Design the crank that drives a robot's forearm through a rod. Datum: the axis and mounting face of its reducer. The reducer's pilot, 284 mm across with an O-ring, enters 58 mm, and its flange takes twenty-four M12 on 306 mm. Grease must stay inside and be drainable.

The rod's pin is 320 mm from the axis, with its mid-plane 29 mm behind the face. It carries two 32008 bearings (68 by 19 mm) and two 68 by 7 mm seals, inside a fork 64 mm wide. Peak torque is 12,250 N m and rod force 77 kN, both ways.

Two stop blocks, 56 (along the axis) by 32 mm and 36 high, share that mid-plane. Each takes 60 kN at 204 mm radius at peak torque, folds at 88 kN in a runaway, and has two M6 screws 28 mm apart. Seen from behind, pin at the left, their faces lie 158° and 190° anticlockwise from it and look apart. Two more such blocks, on the robot's turret and lower arm, meet the lever's straight edges: the lower edge 195 mm out from the axis, the upper 215 mm. A 10 mm setting pin enters from the reducer's side, 220 mm towards the pin and 32 mm below the centreline. We build 400 a year.

Hub, lever, eye and stop lug make one ductile iron sand casting, faced and bored from both sides.

The hub is 356 mm across. Its pilot bore is 60 mm deep and stops at a 15 mm floor, so the crank itself closes the grease room. An M8 drain opens at the rim.

The lever is 48 mm thick and tapers from 152 to 92 mm, following the bending moment. Where it leaves the hub, 38 kN across it and 66 kN along it give about 60 MPa.

The eye is 58 mm wide, which leaves 3 mm to each side of the fork. It is bored 26 mm deep from each face, for one bearing and one seal, against a 6 mm rib. The bores are 0.04 mm under the bearings' size to hold the outer rings. Opposite the eye, one lug has two milled flats, each 36 mm behind its stop face, for the blocks. A runaway decides the lug's root: plain, it would be 33 mm thick, and 88 kN on a 34 mm arm would give about 310 MPa there, where common ductile iron yields at 250 MPa. So 10 mm fillets join lug and hub on both sides. The weakest section then lies further out, 34.5 mm thick on a 26 mm arm, and sees about 215 MPa.

The model, in CadQuery:

```python
"""Crank. The reducer's axis is the y axis, and its mounting face lies at y = 120 and looks toward +y; the rod's pin is toward -x."""

import math
import cadquery as cq


def near(y, x=0, z=0):
    return cq.Plane((x, y, z), (1, 0, 0), (0, -1, 0))


def far(y, x=0, z=0):
    return cq.Plane((x, y, z), (-1, 0, 0), (0, 1, 0))


def polar(r, angle):
    return r * math.cos(math.radians(angle)), r * math.sin(math.radians(angle))


def facing(angle, out, along, y):
    """A plane that looks toward an angle about the y axis, counted from +x toward +z: so far out from the axis, and so far along itself."""
    (x, z), (dx, dz) = polar(1, angle), polar(along, angle + 90)
    return cq.Plane((out * x + dx, y, out * z + dz), (0, 1, 0), (x, 0, z))


def side_view(angle, out, along):
    origin = facing(angle, out, along, 0).origin
    return origin.x, origin.z


def ring(d, count, first=0):
    return [polar(d / 2, first + 360 * k / count) for k in range(count)]


PITCH = {6: 1, 8: 1.25, 12: 1.75}
CRANK, LINK_Y = 320, 91
DRAFT, STOCK = 1.5, 3  # sand castings
SLOPE = math.tan(math.radians(DRAFT))
PRESS = 0.04
LEAD_IN = 1
MIDDLE = [(0, 0)]
DIPS = (-12, 100)
OVERRUN = 2
DIP_STOPS = DIPS[0] - OVERRUN, DIPS[1] + OVERRUN
CRUSH_LENGTH, CRUSH_HEIGHT = 56, 28
PAD_T = 8
BUFFER_AT = [(-14, 0), (14, 0)]
BUFFER_T = CRUSH_HEIGHT + PAD_T
ZERO_PIN = 10
HUB_Y = 120
CASE_PILOT = 284
CASE_DEPTH = 58
CASE_AT = ring(306, 24, 7.5)
STOP_R = 204
LEVER_ROOT_R, LEVER_END_R = 76, 46  # the crank's lever
LEDGE_ANGLE = 236
CRANK_LUG_ANGLES = LEDGE_ANGLE + DIP_STOPS[1], LEDGE_ANGLE + DIP_STOPS[1] + 32
CRANK_BUFFERS = [facing(angle + 90 * way, -BUFFER_T, -way * STOP_R, LINK_Y) for angle, way in zip(CRANK_LUG_ANGLES, (-1, 1))]
STOP_IN = LINK_Y - 30
SHOULDER_ZERO = -220, -32
HUB_OUTLET = 315
CRANK_HUB_R, CRANK_BACK, EYE_R, EYE_W = 178, 45, 54, 58
PIN_BEARING_OUTSIDE = 68
EYE_RIB = 6
EYE_STEPS = [(PIN_BEARING_OUTSIDE - PRESS, (EYE_W - EYE_RIB) / 2), (61, EYE_W / 2 + 1)]  # P7
EYE_SIDES = near(LINK_Y - EYE_W / 2, -CRANK), far(LINK_Y + EYE_W / 2, -CRANK)
LEVER_W = 48
CRANK_OUTLET = facing(HUB_OUTLET, CRANK_HUB_R - 0.7, 0, HUB_Y - CASE_DEPTH + 1)
LUG_FLANKS = [[side_view(angle + 90 * way, 9 - BUFFER_T, -way * r) for r in (236, 188)] for angle, way in zip(CRANK_LUG_ANGLES, (-1, 1))]  # an 18 mm cutter's way along each


def turned(outer, on):
    """Revolves an outline of (diameter, z) about the plane's normal."""
    corners = list(dict.fromkeys(outer + [(0, outer[-1][1]), (0, outer[0][1])]))
    section = cq.Plane(on.origin, on.xDir, on.yDir * -1)
    return cq.Workplane(section).polyline([(d / 2, z) for d, z in corners]).close().revolve(360, (0, 0), (0, 1))


def drill(body, on, at, d, depth, kind="drilled"):
    core, deep = d, depth
    if kind == "tapped":
        core, deep = round(d - PITCH[d] + 0.001, 1), depth + 3 * PITCH[d]
    elif kind == "reamed":
        deep = depth + 2
    outline = [(d, 0), (d, -depth), (core, -depth), (core, -deep), (0, -deep - 0.3 * core)]
    cutter = turned(outline, cq.Plane.XY()).val()
    return body.cut(cq.Workplane(on).pushPoints(at).eachpoint(lambda place: cutter.moved(place), True))


def machine(body, on, steps, over=STOCK + 6):
    """Bores a seat, from "over" above its plane."""
    wide = steps[0][0] + 2 * LEAD_IN
    outline, z = [(wide, over), (wide, 0)], -LEAD_IN
    for d, depth in steps:
        outline += [(d, z), (d, -depth)]
        z = -depth
    return body.cut(turned(outline, on))


def face_off(body, on, d, over=STOCK + 9):
    """Takes the stock off a round face."""
    return body.cut(cq.Workplane(on).circle(d / 2).extrude(over))


def wrap(circles, on, grow=0):
    """The outline of a band laid anticlockwise round circles (x, y, r); a negative r bends it inward."""
    circles = [(x, y, r + grow) for x, y, r in circles]
    normals = []
    for (ax, ay, ra), (bx, by, rb) in zip(circles, circles[1:] + circles[:1]):
        along = math.atan2(by - ay, bx - ax)
        normals.append(math.degrees(along - math.acos((ra - rb) / math.hypot(bx - ax, by - ay))))
    outline = cq.Workplane(on)
    for k, (x, y, r) in enumerate(circles):
        start = normals[k - 1]
        sweep = (normals[k] - start) % 360 - (360 if r < 0 else 0)
        spots = []
        for share in (0, 0.5, 1):
            dx, dy = polar(r, start + sweep * share)
            spots.append((x + dx, y + dy))
        outline = outline.lineTo(*spots[0]) if k else outline.moveTo(*spots[0])
        outline = outline.threePointArc(spots[1], spots[2])
    return outline.close()


def drafted(circles, half):
    """A cast block that narrows both ways from its parting plane."""
    lower, upper = [
        cq.Solid.makeLoft([wrap(circles, near(LINK_Y)).val(), wrap(circles, near(LINK_Y + height), -half * SLOPE).val()], True)
        for height in (-half, half)
    ]
    return cq.Workplane(obj=lower).union(cq.Workplane(obj=upper))


def cone(d, start, end, parting=0):
    """The outline of a round boss whose diameter is d at the parting."""
    return [(d - 2 * SLOPE * abs(z - parting), z) for z in (start, parting, end)]


EYE = cone(2 * EYE_R, -EYE_W / 2 - STOCK, EYE_W / 2 + STOCK)
EYE_PLANE = far(LINK_Y, -CRANK)

# the casting
hub = turned(cone(2 * CRANK_HUB_R, CRANK_BACK, HUB_Y + STOCK, LINK_Y), far(0)).faces("<Y").edges().fillet(8)
lever = drafted([(-CRANK, 0, LEVER_END_R), (0, 0, LEVER_ROOT_R)], LEVER_W / 2).faces("<Y or >Y").edges().fillet(8)
flank = [(STOCK - BUFFER_T - 4, 217, 4), (STOCK - BUFFER_T + 10, 187, -10), (-8, 173, 4)]  # the lug's outer corner, its 10 mm fillet to the hub, and an end inside the hub
lug = [(*side_view(angle + 90 * way, out, -way * r), corner) for angle, way in zip(CRANK_LUG_ANGLES, (-1, 1)) for out, r, corner in flank[::way]]
crank = hub.union(lever).union(drafted(lug, CRUSH_LENGTH / 2)).union(turned(EYE, EYE_PLANE))

# the reducer's seat and the lug's flanks
crank = face_off(crank, far(HUB_Y), 2 * CRANK_HUB_R + 4)
crank = machine(crank, far(HUB_Y), [(CASE_PILOT, CASE_DEPTH + 2)])
for ends in LUG_FLANKS:
    crank = crank.cut(wrap([(*end, 9) for end in ends], near(HUB_Y)).extrude(HUB_Y - STOP_IN))

# the eye
for side in EYE_SIDES:
    crank = face_off(crank, side, 2 * EYE_R + 4)
for side in EYE_SIDES:
    crank = machine(crank, side, EYE_STEPS)

# the holes
crank = drill(crank, far(HUB_Y), CASE_AT, 12, 24, "tapped")
crank = drill(crank, CRANK_OUTLET, MIDDLE, 8, 12, "tapped")  # for a nipple or a plug
crank = drill(crank, CRANK_OUTLET, MIDDLE, 5, 37)  # the way on from it into a gear room
for buffer in CRANK_BUFFERS:
    crank = drill(crank, buffer, BUFFER_AT, 6, 13, "tapped")
crank = drill(crank, far(LINK_Y + LEVER_W / 2, *SHOULDER_ZERO), MIDDLE, ZERO_PIN, 16, "reamed")

result = crank
```
